This chassis keeps a robotic mower's electrics dry under a hose; 60,000 a year. In mm from tail (x), centreline (y) and lawn (z), it carries: wheel drives at x 152, z 112, with 60 mm spigots and flanges at y ±122; caster bearings, 22 across, from z 122 to 150 at x 490, y ±112; a bumper, slotted from z 127.5 to 131 for 8 mm guides at x 311, y ±119 and x 496, y ±64; a height cam's 22 mm shaft at x 229; a link bracket at x 397, z 150; a 60 × 110 × 46 battery, from below at x 87; a 126 × 180 circuit board at x 129; a lid at z 178. A cutter guard of radius 116, under a 64 mm motor cup, rises to z 105 at x 300, shifting 3 mm rearward. Other parts shut its floor's openings: a cover under the battery, a bellows clamped round the cup by eight screws at radius 66, caps on the caster bearings, and a speaker at x 448. Knocks push the guides with 400 N.

One piece must hold axles, casters, cutter and bumper in line and stay watertight, so it is injection moulded in PP-GF30, which is stiff and hardly takes up water.

- The walls are 3.5 mm. Behind, a pan reaches down to z 70 for battery and motors. Ahead of x 215 the floor rises to z 136, over the cutter.
- The pan's front is hollowed round the guard, 3 mm clear at the floor. Its wall leans 5°, which gives room for the guard's shift.
- Ribs 8 mm high stiffen the shallow floor. Towers of 28 mm surround the caster bearings.
- The axle seats face sideways, so the mould has a slide on each side.
- Four pegs, 7.9 mm thick round their screw holes, guide the bumper. If two take the 400 N, each bends at the floor with 200 × 6.75 / 51 = 26 MPa. A sharp root could more than double that in the corner, so each peg has a 1 mm round there, which holds the peak to about 1.7 times, or 45 MPa.
- The rim has a groove 2.3 mm deep, which squeezes a 3 mm cord by 23%.

The model, in CadQuery:

```python
"""Tub."""

import math
import cadquery as cq


def tan(degrees):
    return math.tan(math.radians(degrees))


def polar(r, degrees, x=0, y=0):
    return x + r * math.cos(math.radians(degrees)), y + r * math.sin(math.radians(degrees))


def around(r, count, first=0, x=0, y=0):
    return [polar(r, first + 360 * k / count, x, y) for k in range(count)]


def both(*places):
    """Each place on the left, and its twin on the right."""
    return [(x, side * y, *rest) for x, y, *rest in places for side in SIDES]


SIDES = (1, -1)
WALL = 3.5
WALL_ROUND, ROOT_ROUND = 1.5, 0.8  # inside corners between walls, and at the roots of ribs and bosses
AXLE_X = 152
WHEEL_R = 112
KNOB_X = 229
SKIRT_TOP = 131
CASTER_X = 490
CASTER_Y = 112
BOSS, PILOT, CLEAR = 8, 3.1, 4.4  # for 3.9 mm screws in plastics
SMALL_BOSS = 6
SMALL_PILOT = 2.3
B608 = (8, 22, 7)
SEAT_PRESS = 0.08
BOARD_T = 1.6
TUB_TAIL = 44
TUB_FLANGE = 5
PAN_Z = 70
PAN_NOSE = 215
FLOOR_Z = 136
FLANGE_Z = 173.5
SEAM_Z = 178
PAN_HOLLOW = (3, 5)  # behind the blade guard: gap at the floor, and the wall's lean, which leaves room for the links' swing and the pins' play
TUB = [(TUB_TAIL, 112, 20), (262, 112, 20), (292, 134, 20), (510, 134, 20)]
SEAL_OUT = 1
SEAL_DEPTH = 2.3
LID_SCREWS = both((78, 121), (228, 121), (310, 143), (378, 143), (440, 143), (517, 92), (517, 32))
TAIL_SCREWS = both((TUB_TAIL - 9, 30), (TUB_TAIL - 9, 86))
LID_PILOTS, LID_PILOT = both((246, 121)), (6, 22)  # they enter the tub before the cam's shaft meets the lid
PILOT_SLOT = 2  # the left pilot's hole is round; the right one's is this much longer across the mower, for the two mouldings' shrinkage
SPEAKER_X = 448
SPEAKER_EAR = 149
SPEAKER_SCREWS = both((448, 26))
PAD_Y = 122
PAD_IN = 106.5
PAD_BORE = 60.4
AXLE_SCREW_R = 40
TOWER_FOOT = 122
TOWER_TOP = 150
CAP_EARS = [polar(17.5, 185), polar(17.5, 355)]
KEEPER = (0, -14.5)
DISC_X = 300
CUT_TRAVEL = 50
GUARD_R = 116
CUP_R = 32
LINK = 100
SWING = math.degrees(math.asin(CUT_TRAVEL / 2 / LINK))
PIVOT_X = DISC_X + LINK * math.cos(math.radians(SWING))
BRACKET_Z = 150
BRACKET_SCREWS = both((-17, 26), (17, 26))
RING_SCREW_R = 66
RIB_RING_R = 95.5
RIB_FOOT = 114
RING_SCREWS = around(RING_SCREW_R, 8, 22.5)
CAM_BASE = 154
CAM_R = 33
CAM_SHAFT_D = 22
CAM_KEEPERS, CAM_KEEPER_Z = both(polar(CAM_R + 3.4, 140, KNOB_X)), CAM_BASE + WALL + 0.2  # two washers hold the cam's base down against the detent
DETENT_R = 24.5
DETENT_BALL = 6
DETENT_FLOOR = 129
HANGERS, HANGER_FOOT, HANGER_PEG = both((311, 119), (496, 64)), SKIRT_TOP - WALL - 0.1, 7.9
HANGER_ROUND = 1  # at the roots of the bumper's pegs, where knocks bend them
BUMP_SPRING_X = 472
BUMP_SPRING_YS = (22, -22)
TROUGH_FLOOR = 124.5
HALL_BOARD = (7.75, 0, 24.5, 14)
HALL_REACH = 16
BUMP_MAGNETS = both((353, 121))
BUMP_HALL_Z = 142.7
BUMP_SENSORS = [(x + 3, y) for x, y in BUMP_MAGNETS]
BUMP_HALLS = [(x, y - math.copysign(HALL_REACH, y)) for x, y in BUMP_SENSORS]
PACK_X = 87
BAY = (68, 142)
TRAY_SCREWS = both((62, 85), (112, 85))
DRIVE_BOARD_Z = 150
DRIVE_TOWERS = [*both((87, 84), (184, 84)), (129, 0)]
DRIVE_SCREWS = [*DRIVE_TOWERS, (186, 0)]
TUB_LANES = {"vision": (72, 3, (225, 295, 400)), "speaker": (-72, 2.6, (225, 295, 400)), "left lift": (80, 2.5, (235, 305, 410)), "right lift": (-80, 2.5, (235, 305, 410)),
             "left bump": (88, 2.5, (245, 285)), "right bump": (-88, 2.5, (245, 285))}
TUB_LANE_Z = 150.5
BLADE_FORK = (218, 56, 161)


def group(shapes):
    """Several solids on one workplane, to join or to cut together."""
    return cq.Workplane().newObject(shapes)


def whole(half):
    """The corners of a symmetric plan from those of its left half, tail first."""
    return [(x, -y, r) for x, y, r in half] + half[::-1]


def oblong(x, y, length, width, r):
    return [(x + a * length / 2, y + b * width / 2, r) for a, b in ((-1, -1), (1, -1), (1, 1), (-1, 1))]


def outline(corners, grow=0, z=0):
    """A closed wire through corners (x, y, radius) that run anticlockwise, grown outward."""
    points, arcs = [cq.Vector(c[0], c[1], z) for c in corners], []
    for k, p in enumerate(points):
        a, b = (p - points[k - 1]).normalized(), (points[(k + 1) % len(points)] - p).normalized()
        turn = math.atan2(a.cross(b).z, a.dot(b))
        way, out = math.copysign(1, turn), cq.Vector(a.y + b.y, -a.x - b.x, 0).normalized()
        p = p + out * (grow / math.cos(turn / 2))
        r = max(corners[k][2] + way * grow, 0.3) if len(corners[k]) > 2 and corners[k][2] else 0
        reach = r * abs(math.tan(turn / 2))
        arcs.append((p - a * reach, p - out * (way * r * (1 / math.cos(turn / 2) - 1)), p + b * reach))
    edges = []
    for k, arc in enumerate(arcs):
        edges.append(cq.Edge.makeLine(arcs[k - 1][2], arc[0]))
        if (arc[0] - arc[2]).Length > 1e-6:
            edges.append(cq.Edge.makeThreePointArc(*arc))
    return cq.Wire.assembleEdges(edges)


def drafted(corners, wide, narrow, grow=0, draft=1):
    """A prism that has the outline at the height wide, and shrinks by its draft toward the height narrow."""
    return cq.Solid.makeLoft([outline(corners, grow, wide), outline(corners, grow - abs(narrow - wide) * tan(draft), narrow)], True)


def pegs(places, wide, narrow, d, draft=0.6):
    """Bosses or holes, d across at the height narrow, and wider by their draft toward the height wide."""
    length, up = abs(narrow - wide), cq.Vector(0, 0, math.copysign(1, narrow - wide))
    feet = [cq.Vector(x, y, wide) for x, y, *_ in places]
    return [cq.Solid.makeCone(d / 2 + length * tan(draft), d / 2, length, p, up) if draft else cq.Solid.makeCylinder(d / 2, length, p, up) for p in feet]


def bores(places, start, end, d):
    return pegs(places, start, end, d, 0)


def pilots(places, mouth, end, d=PILOT):
    """Cored holes for thread-forming screws, d across at the mouth."""
    return pegs(places, mouth, end, d - 2 * abs(end - mouth) * tan(0.55), 0.55)


def sector(r0, r1, a0, a1, root, tip):
    """A drafted piece of a ring, between two angles."""
    steps = [a0 + (a1 - a0) * k / 3 for k in range(4)]
    return drafted([polar(r1, a) for a in steps] + [polar(r0, a) for a in steps[::-1]], root, tip, 0, 0.6)


def rib(a, b, root, tip, thickness=1.6):
    """A drafted rib from a to b, of that thickness at its tip."""
    length, angle = math.dist(a, b), math.degrees(math.atan2(b[1] - a[1], b[0] - a[0]))
    bar = drafted(oblong(length / 2, 0, length, thickness, 0), root, tip, abs(tip - root) * tan(0.6), 0.6)
    return bar.moved(cq.Location(cq.Vector(a[0], a[1], 0), cq.Vector(0, 0, 1), angle))


def fork(x, y, d, root, z, angle=0):
    """Two blades that grip a lead of that diameter at the height z."""
    tip, off = z + math.copysign(3, z - root), d / 2 + 0.75
    return [rib(*(polar(4 * way, angle, *polar(side * off, angle + 90, x, y)) for way in (-1, 1)), root, tip, 1.4) for side in SIDES]


def forks(lanes, root, z):
    return [blade for y, d, xs in lanes.values() for x in xs for blade in fork(x, y, d, root, z)]


def sharp_edges(part, way, *heights):
    """A part's sharp outside (way 1) or inside (way -1) edges: those that lie level at one of the heights, or all of them."""
    body, first, edges = part.val(), {}, []
    for face in body.Faces():
        for edge in face.Edges():
            other, spot = first.setdefault(edge.hashCode(), face), edge.positionAt(0.5)
            level = not heights or any(abs(spot.z - z) + abs(edge.positionAt(0).z - z) < 0.01 for z in heights)
            if not level or other is face:
                continue
            a, b = face.normalAt(spot), other.normalAt(spot)
            # a step out from one face and in from the other stays in the material only at an inside corner
            if a.cross(b).Length > 0.5 and body.isInside(spot + (a - b) * 0.01) == (way < 0):
                edges.append(edge)
    return edges


def inside_corners(part, *heights):
    return sharp_edges(part, -1, *heights)


def axle_place(side):
    """On the drive axle, with z outward."""
    return cq.Location(cq.Plane(origin=(AXLE_X, 0, WHEEL_R), xDir=(1, 0, 0), normal=(0, side, 0)))


def tub_body(depth):
    """The tub as a solid: a deep pan for battery and motors, and a shallow tray over the cutter and the casters."""

    def at_nose(edge):
        middle = edge.positionAt(0.5)
        return PAN_NOSE - 10 <= middle.x <= PAN_NOSE + 1 and -90 <= middle.y <= 90

    def height(edge):
        return edge.positionAt(0.5).z

    body = (
        cq.Workplane(obj=drafted(whole(TUB), SEAM_Z + depth, PAN_Z + depth, depth * (tan(1) - 1)))
        .cut(drafted(oblong(PAN_NOSE + 200, 0, 400, 400, 0), PAN_Z - 1, FLOOR_Z + depth, depth + 1))
        .cut(group(pegs([(DISC_X, 0)], PAN_Z - 1, FLOOR_Z + depth, 2 * (GUARD_R + PAN_HOLLOW[0] + depth), PAN_HOLLOW[1])))
    )
    body = body.newObject(sharp_edges(body, 1)).filter(at_nose).sort(lambda e: e.positionAt(0.5).y).fillet(2 * WALL + WALL_ROUND - depth)
    body = body.newObject(inside_corners(body)).fillet(WALL_ROUND + depth)
    return body.newObject(sharp_edges(body, 1)).filter(lambda e: 0 <= height(e) <= FLANGE_Z).sort(height).fillet(WALL_ROUND)


def hall_cheeks(screw, sensor, root, tip):
    """Two ribs beside a Hall board's far end, which keep it from turning about its screw."""
    end = cq.Vector(*sensor)
    way = (end - cq.Vector(*screw)).normalized()
    beside = [end + cq.Vector(way.y, -way.x, 0) * (side * (HALL_BOARD[3] / 2 + 1)) for side in SIDES]
    return [rib((p - way * 2).toTuple()[:2], (p + way * 3).toTuple()[:2], root, tip) for p in beside]


def hall_seat(screw, sensor, root, top):
    return pegs([screw], root, top, SMALL_BOSS) + hall_cheeks(screw, sensor, root, top + math.copysign(BOARD_T, top - root))


def caster_place(side):
    """Under a caster's stem, turned as its cap is: the cap's post points back and inward."""
    return cq.Location(cq.Vector(CASTER_X, side * CASTER_Y, 0), cq.Vector(0, 0, 1), 45 * side - 90)


def at_casters(*places):
    return [(caster_place(side) * cq.Location(cq.Vector(p[0], p[1], 0))).toTuple()[0][:2] for side in SIDES for p in places]


def pilot_seats(wide, narrow, d):
    """Ears or holes for the lid's two pilots: a round one, and a slot that points at it."""
    slot = oblong(*LID_PILOTS[1], d, d + PILOT_SLOT, d / 2 - 0.05)
    return [*pegs(LID_PILOTS[:1], wide, narrow, d), drafted(slot, wide, narrow, abs(wide - narrow) * tan(0.6), 0.6)]


floor, casters, cam, detent = FLOOR_Z + WALL, both((CASTER_X, CASTER_Y)), [(KNOB_X, 0)], [(KNOB_X - DETENT_R, 0)]
ears, bracket = LID_SCREWS + TAIL_SCREWS, [(PIVOT_X + x, y) for x, y in BRACKET_SCREWS]
caps, keepers, clamp = at_casters(*CAP_EARS), at_casters(KEEPER), [(DISC_X + x, y) for x, y in RING_SCREWS]

# the screw bosses round a wheel drive's seat
pad = cq.Workplane(obj=cq.Compound.makeCompound(pegs(around(AXLE_SCREW_R, 4, 45), 109.5, PAD_Y, BOSS)))
pad = pad.union(group([rib(polar(33, a), polar(AXLE_SCREW_R - 3, a), 109.5, PAD_Y - 1, 2.4) for a in range(45, 360, 90)]))

# guides the bumper; a disc, flush with the floor's underside, carries the round at its root
peg = cq.Workplane(obj=pegs([(0, 0)], FLOOR_Z + 1, HANGER_FOOT, HANGER_PEG)[0])
peg = peg.union(group(pegs([(0, 0)], FLOOR_Z + 1, FLOOR_Z, HANGER_PEG + 6)))
peg = peg.newObject(inside_corners(peg)).fillet(HANGER_ROUND)

tub = tub_body(0).union(drafted(whole(TUB), SEAM_Z, FLANGE_Z, TUB_FLANGE))
tub = tub.union(group([seat.moved(axle_place(side)) for side in SIDES for seat in pegs([(0, 0)], 109.5, PAD_Y, PAD_BORE + 7.6)]))
tub = tub.newObject(inside_corners(tub)).fillet(WALL_ROUND)
tub = tub.union(group([*pegs(ears, SEAM_Z, FLANGE_Z, 10), *pilot_seats(SEAM_Z, FLANGE_Z, 12), *(pad.val().moved(axle_place(side)) for side in SIDES)]))
tub = tub.cut(tub_body(WALL))
tub = tub.cut(group([drafted(whole(TUB), SEAM_Z + 1, SEAM_Z - SEAL_DEPTH, SEAL_OUT + 2).cut(drafted(whole(TUB), SEAM_Z - 3, SEAM_Z + 2, SEAL_OUT - 1.9))]))
tub = tub.newObject(inside_corners(tub, SEAM_Z - SEAL_DEPTH)).fillet(0.5)

# stiffening ribs
tub = tub.union(group([rib(*both((x, 107)), PAN_Z + 2, PAN_Z + 13, 2) for x in (133, 160)] + [rib(*both((x, 130)), floor - 1, floor + 8, 2) for x in (380, 422)]))
tub = tub.union(group([rib((x0, side * y), (x1, side * y), floor - 1, floor + 8, 2) for side in SIDES
                       for x0, x1, y in ((218, 422, 96), (422, 507, 62), (422, CASTER_X - 12, CASTER_Y))]))
tub = tub.union(group([rib((x, y), (x, 0.89 * y), PAN_Z + 2, FLANGE_Z - 4, 2) for x, y in both((70, 109.5), (104, 109.5))]
                      + [rib((TUB_TAIL + 2.5, y), (TUB_TAIL + 6, y), PAN_Z + 2, FLANGE_Z - 4, 2) for y in range(-75, 76, 30)]))
tub = tub.union(group([rib(polar(RING_SCREW_R + 10, a, DISC_X), polar(RIB_RING_R, a, DISC_X), FLOOR_Z + 1, RIB_FOOT, 2.2) for a in range(15, 360, 30)]
                      + [pegs([(DISC_X, 0)], FLOOR_Z + 1, RIB_FOOT, 2 * RIB_RING_R + 2.4)[0].cut(*pegs([(DISC_X, 0)], RIB_FOOT - 1, FLOOR_Z + 2, 2 * RIB_RING_R - 3))]))
tub = tub.union(group([rib(polar(RIB_RING_R, a, DISC_X), (432, polar(RIB_RING_R, a)[1]), FLOOR_Z + 1, RIB_FOOT + 6, 2.2) for a in (-45, -15, 15, 45)]
                      + [rib(*both((432, 74)), FLOOR_Z + 1, RIB_FOOT + 6, 2.2)]))

# the towers that carry load
tub = tub.union(group(pegs(casters, FLOOR_Z + 1, TOWER_FOOT, 28) + pegs(cam, floor - 1, CAM_BASE, CAM_SHAFT_D + 5.6) + pegs(DRIVE_TOWERS, PAN_Z + 2, DRIVE_BOARD_Z, 9.6)))
tub = tub.newObject(inside_corners(tub, PAN_Z + WALL, FLOOR_Z, floor)).fillet(ROOT_ROUND)
tub = tub.union(group([rib(*at_casters((0, -12), (0, -70))[2 * k:2 * k + 2], floor - 1, floor + 8, 2) for k in (0, 1)]
                      + [rib(polar(12, side * a, CASTER_X, side * CASTER_Y), polar(reach, side * a, CASTER_X, side * CASTER_Y), floor - 1, floor + 8, 2.4)
                         for side in SIDES for a, reach in ((0, 17), (45, 18.5), (90, 19))]))
tub = tub.union(group([rib(a, b, floor - 1, TOWER_TOP - 1, 3.6) for a, b in zip(at_casters(*((0.7 * x, 0.7 * y) for x, y in CAP_EARS)), caps)]))

# standing on the floor
tub = tub.union(group(
    pegs(casters, floor - 1, TOWER_TOP, 28) + pegs(caps, floor - 1, TOWER_TOP, SMALL_BOSS) + pegs(SPEAKER_SCREWS, floor - 1, SPEAKER_EAR, SMALL_BOSS)
    + pegs(bracket, floor - 1, BRACKET_Z, BOSS) + pegs(clamp, floor - 1, floor + 8.5, BOSS - 1) + pegs(HANGERS, floor - 1, floor + 4, BOSS)
    + pegs(detent, floor - 1, CAM_BASE - 0.6, 10.6) + pegs(TRAY_SCREWS, PAN_Z + 2, PAN_Z + 12, BOSS)
    + [sector(15.2, 18.4, 70, 110, floor - 1, CAM_BASE - 1).moved(cq.Location(cq.Vector(KNOB_X, 0, 0)))]
    + [s for h, m in zip(BUMP_HALLS, BUMP_SENSORS) for s in hall_seat(h, m, floor - 1, BUMP_HALL_Z)]))
tub = tub.union(group(pegs(DRIVE_SCREWS[-1:], floor - 1, DRIVE_BOARD_Z, SMALL_BOSS) + pegs(CAM_KEEPERS, floor - 1, CAM_KEEPER_Z, SMALL_BOSS)))
tub = tub.union(group(forks(TUB_LANES, floor - 1, TUB_LANE_Z) + fork(*BLADE_FORK[:2], 5, floor - 1, BLADE_FORK[2])))

# hanging under it
tub = tub.union(group(
    pegs(keepers, FLOOR_Z + 1, TOWER_FOOT, SMALL_BOSS) + pegs(detent, FLOOR_Z + 1, DETENT_FLOOR - 2.5, 10.6) + pegs(BUMP_HALLS, FLOOR_Z + 1, SKIRT_TOP + 1.5, SMALL_BOSS)
    + pegs(HANGERS, FLOOR_Z + 1, SKIRT_TOP + 0.4, 22)
    + [rib((BUMP_SPRING_X - 1.5, y - 4.5), (BUMP_SPRING_X - 1.5, y + 4.5), FLOOR_Z + 1, TROUGH_FLOOR + 1, 2.8) for y in BUMP_SPRING_YS]))
tub = tub.cut(group(pegs(HANGERS, SKIRT_TOP, FLOOR_Z, 18) + pegs(DRIVE_TOWERS, PAN_Z - 1, DRIVE_BOARD_Z - 12, 5.4) + pegs(CAM_KEEPERS, FLOOR_Z - 1, CAM_KEEPER_Z - 12, 2.8)))
tub = tub.union(group([peg.val().moved(cq.Location(cq.Vector(x, y, 0))) for x, y in HANGERS]))

# seats and openings
tub = tub.cut(group([hole.moved(axle_place(side)) for side in SIDES
                     for hole in pegs([(0, 0)], PAD_Y + 1, PAD_IN, PAD_BORE - 0.2) + pilots(around(AXLE_SCREW_R, 4, 45), PAD_Y, 111.3)]))
tub = tub.cut(group(
    bores(casters, TOWER_FOOT, TOWER_FOOT + B608[2], B608[1] - SEAT_PRESS) + bores(casters, TOWER_TOP, TOWER_TOP - B608[2], B608[1] - SEAT_PRESS)
    + pegs(casters, TOWER_TOP - 1, TOWER_FOOT + 1, 19.4)))
tub = tub.cut(group(
    pegs(cam, CAM_BASE + 1, floor, CAM_SHAFT_D + 0.2) + pegs(cam, CAM_BASE, CAM_BASE - ROOT_ROUND, CAM_SHAFT_D + 0.2, 45)
    + pegs(detent, CAM_BASE, DETENT_FLOOR, DETENT_BALL + 0.1) + bores([((DISC_X + PIVOT_X - LINK) / 2, 0)], FLOOR_Z - 1, floor + 1, 2 * CUP_R + 9)
    + [drafted(oblong(PACK_X, 0, *BAY, 6), PAN_Z - 1, PAN_Z + WALL + 0.5, 0, 0)]
    + bores([(SPEAKER_X, 0), *around(9, 6, 0, SPEAKER_X)], FLOOR_Z - 1, floor + 1, 4) + bores(ears, FLANGE_Z - 1, SEAM_Z + 1, CLEAR)))
tub = tub.cut(group(
    pilot_seats(SEAM_Z + 1, FLANGE_Z - 1, LID_PILOT[0] + 0.3) + pilots(DRIVE_SCREWS, DRIVE_BOARD_Z, DRIVE_BOARD_Z - 9, SMALL_PILOT)
    + pilots(CAM_KEEPERS, CAM_KEEPER_Z, CAM_KEEPER_Z - 10, SMALL_PILOT)))
tub = tub.cut(group(
    pilots(caps, TOWER_TOP, floor, SMALL_PILOT) + pilots(keepers, TOWER_FOOT, TOWER_FOOT + 10, SMALL_PILOT)
    + pilots(SPEAKER_SCREWS, SPEAKER_EAR, floor, SMALL_PILOT) + pilots(BUMP_HALLS, BUMP_HALL_Z, BUMP_HALL_Z - 8.6, SMALL_PILOT)
    + pilots(bracket, BRACKET_Z, floor - 1.4)
    + pilots(clamp, FLOOR_Z, floor + 6.8) + pilots(HANGERS, HANGER_FOOT, floor + 2) + pilots(TRAY_SCREWS, PAN_Z, PAN_Z + 10)))

result = tub
```
